Two of these carry the freezer of an ice cream kiosk, one under each side, and an arm that carries the cup swings below their front ends. Take the front edge of the freezer's base as datum, with distances to the rear. The base lies on top, 1040 mm above the ground, held by M5 screws at 32 and 262 mm. On the left one, a sheet for sauce nozzles lies on top behind it, with M5 screws at 325.8 and 405.8. Support comes from a 30 mm square steel leg, centred at 295.8 with its top at 1010 mm, and from the front face of a steel rail at 422.8. Nothing may stand below the front part. The full freezer weighs 50 kg, centred at 190; someone may also lean on its front edge with 200 N. The two share these loads. Indoors, with splashes. 400 a year.

The front 281 mm must hang free ahead of the leg, so this is a cantilever. Half the freezer gives 245 N x 91 mm = 22 N·m at the leg's face, and half the lean 100 N x 281 mm = 28 N·m.

Square tube of 30 x 30 x 2 in S235 fills the height between leg and freezer exactly and welds to both supports. Its section modulus is about 1,800 mm³, so 50 N·m gives some 28 MPa. At the screw hole 262 mm from the front, 44 N·m gives 24 MPa, and the hole's edge raises that about threefold, to some 73 MPa. That is still far below the yield of 235 MPa.

I saw it to 422.8 mm. Four 7 mm holes in the top wall take M5 rivet nuts, because a 2 mm wall is too thin for a good thread. All four holes are in both pieces, so left and right are the same. It is coated with the frame after welding.

Left open, the front end above the cups would let splashes run in, where the coating hardly reaches, and drip out with rust. So I close it with a push-in polyethylene plug for 30 x 30 x 2 tube, fitted after coating. The plug may reach in 20 mm at most, because the hole of the first rivet nut begins 28.5 mm from the front and the nut's folded collar is a little wider.

The part in build123d (millimetres):

```python
"""Bearer."""

import math
from build123d import *

UP = (0, 0, 1)
DOWN = (0, 0, -1)
RIGHT = (1, 0, 0)
BACK = (0, 1, 0)
RIVET_NUTS = {4: (6, 10), 5: (7, 12), 8: (11, 16)}  # hole and length
RIVET_NUT = RIVET_NUTS[5][0]
DEPTH = 780
TUBE, TUBE_WALL, TUBE_R = 30, 2, 3  # welded frame
FRAME_BACK = DEPTH - 3
REAR_Y = FRAME_BACK - TUBE / 2
AXIS = (10, 245)
REACH = 220
AT_NOZZLE = 10
AT_SAUCE = 90
AT_CUPS = 160
SAUCE_ARM_SCREWS_Y = (650, 730)
MOUTH_T = 8
CASE_BOLTS_Y = (40, 270)
VALVE_Y = -33


def at(x=0, y=0, z=0, up=UP, east=None):
    """A place whose own z points along up, and its own x along east."""
    return Plane((x, y, z), x_dir=east or (BACK if abs(up[0]) > 0.9 else RIGHT), z_dir=up).location


def polar(radius, angle, centre=(0, 0)):
    return centre[0] + radius * math.cos(math.radians(angle)), centre[1] + radius * math.sin(math.radians(angle))


def rods(diameter, starts, way, length, mode=Mode.ADD):
    with Locations(*[at(*p, up=way) for p in starts]):
        Cylinder(diameter / 2, length, align=(Align.CENTER, Align.CENTER, Align.MIN), mode=mode)


def holes(diameter, starts, way=UP, depth=8):
    rods(diameter, starts, way, depth, Mode.SUBTRACT)


def frame_tube(plane, length):
    with BuildSketch(plane) as section:
        RectangleRounded(TUBE, TUBE, TUBE_R)
        RectangleRounded(TUBE - 2 * TUBE_WALL, TUBE - 2 * TUBE_WALL, TUBE_R - TUBE_WALL, mode=Mode.SUBTRACT)
    extrude(section.sketch, length)


NOZZLE, SAUCE, DROP = (polar(REACH, angle, AXIS) for angle in (AT_NOZZLE, AT_SAUCE, AT_CUPS))
MOUTH = (NOZZLE[0], NOZZLE[1] - VALVE_Y)
BEARER_Y = MOUTH[1] + MOUTH_T
BEARER_L = REAR_Y - TUBE / 2 - BEARER_Y

with BuildPart() as bearer:
    frame_tube(Plane.XZ, -BEARER_L)  # its front end gets a push-in plug after coating, at most 20 deep
    holes(RIVET_NUT, [(0, y - MOUTH_T, TUBE / 2) for y in CASE_BOLTS_Y] + [(0, y - BEARER_Y, TUBE / 2) for y in SAUCE_ARM_SCREWS_Y], DOWN)

result = bearer.part
```
